- Holds the drive end of a hydraulic pump and one end of the oil cooler above it.
- Datum: the floor's top for z, the pump's axis for y, its flange face for x, with +x toward the pulley.
- Pump: axis at z 117; pilot 82.55 mm; two M10 bolts 106 mm apart, one above the other.
- Floor: M10 threads at x -47, y ±30.
- Cooler: end face at x 0, M8 threads at y -19, z 327 and 407.
- Pulley: begins at x 28, belt middle at x 50.
- The pump's tail is held separately, 320 mm behind the flange.
- Belt pull up to 2 kN, rearward; pump 17 kg, cooler 5.5 kg.
- Engine vibration.
- One per machine, 500 a year.

Pump flange and cooler end lie in one plane, so a single upright sheet can hold both, with a foot bent under the pump. It is S235, 6.35 mm thick, laser-cut and bent once with 8 mm inside. The thickness fits in the 28 mm before the pulley and leaves room for the bolt heads.

The belt pulls along the sheet, its stiff way. At the floor the moment is 2 kN x 117 mm = 234 N m. With a width of 112 mm the modulus is 13,300 mm³, so the stress is 18 MPa. The pull also acts 47 mm outside the sheet; the tail's support takes that twist with about 0.3 kN.

The pilot hole is 82.85 mm and leaves 14.6 mm of sheet on each side, which has to carry the cooler and the upper pump bolt's share of the pull. The upright ends at z 427, 20 mm over the upper cooler screw. All screw holes have clearance, so pump and cooler can settle before they are tightened.

The part in CadQuery (millimetres):

```python
"""Pump bracket. Carries the pump's flange and one end of the cooler.

Drawn in the machine's coordinates: the brief's datum lies at x 172, y 190, z 312.76, with the axes the same way and +y rearward.
Places in the side view are (y, z).
"""

import cadquery as cq

PLATE = 4.76
THICK = 6.35
CLEAR = {3: 3.4, 4: 4.5, 5: 5.5, 6: 6.6, 8: 9, 10: 11, 12: 13.5, 14: 15.5, 16: 17.5}  # clearance holes
FRAME_TOP = 308
FLOOR_TOP = FRAME_TOP + PLATE
MOTOR_PILOT = 82.55
PUMP = (190, 430)
PUMP_X = 172
PUMP_BOLTS = 106
PUMP_FEET = [(125, 160), (125, 220)]
PUMP_BRACKET_W = 112
PUMP_BRACKET_TOP = 740
COOLER_BOLTS = [(171, 640), (171, 720)]

x = PUMP_X + THICK  # the upright's outer face
foot_end = PUMP_FEET[0][0] - 18
bend = 8 + THICK  # outer radius of the bend

# An angle on the floor, its foot toward -x
bracket = (
    cq.Workplane("XZ", origin=(0, PUMP[0], 0))
    .moveTo(foot_end, FLOOR_TOP)
    .lineTo(x - bend, FLOOR_TOP)
    .tangentArcPoint((x, FLOOR_TOP + bend), relative=False)
    .lineTo(x, PUMP_BRACKET_TOP)
    .lineTo(x - THICK, PUMP_BRACKET_TOP)
    .lineTo(x - THICK, FLOOR_TOP + bend)
    .tangentArcPoint((x - bend, FLOOR_TOP + THICK), relative=False)
    .lineTo(foot_end, FLOOR_TOP + THICK)
    .close()
    .extrude(PUMP_BRACKET_W / 2, both=True)
)

# Pump pilot, pump bolts and cooler bolts through the upright
pump_bolts = [(PUMP[0], PUMP[1] + PUMP_BOLTS / 2), (PUMP[0], PUMP[1] - PUMP_BOLTS / 2)]
bracket = (
    bracket.copyWorkplane(cq.Workplane("YZ", origin=(x, 0, 0)))
    .pushPoints([PUMP])
    .hole(MOTOR_PILOT + 0.3, THICK)
    .pushPoints(pump_bolts)
    .hole(CLEAR[10], THICK)
    .pushPoints(COOLER_BOLTS)
    .hole(CLEAR[8], THICK)
)

# Bolts through the foot
bracket = (
    bracket.copyWorkplane(cq.Workplane("XY", origin=(0, 0, FLOOR_TOP + THICK)))
    .pushPoints(PUMP_FEET)
    .hole(CLEAR[10], THICK)
)

result = bracket
```
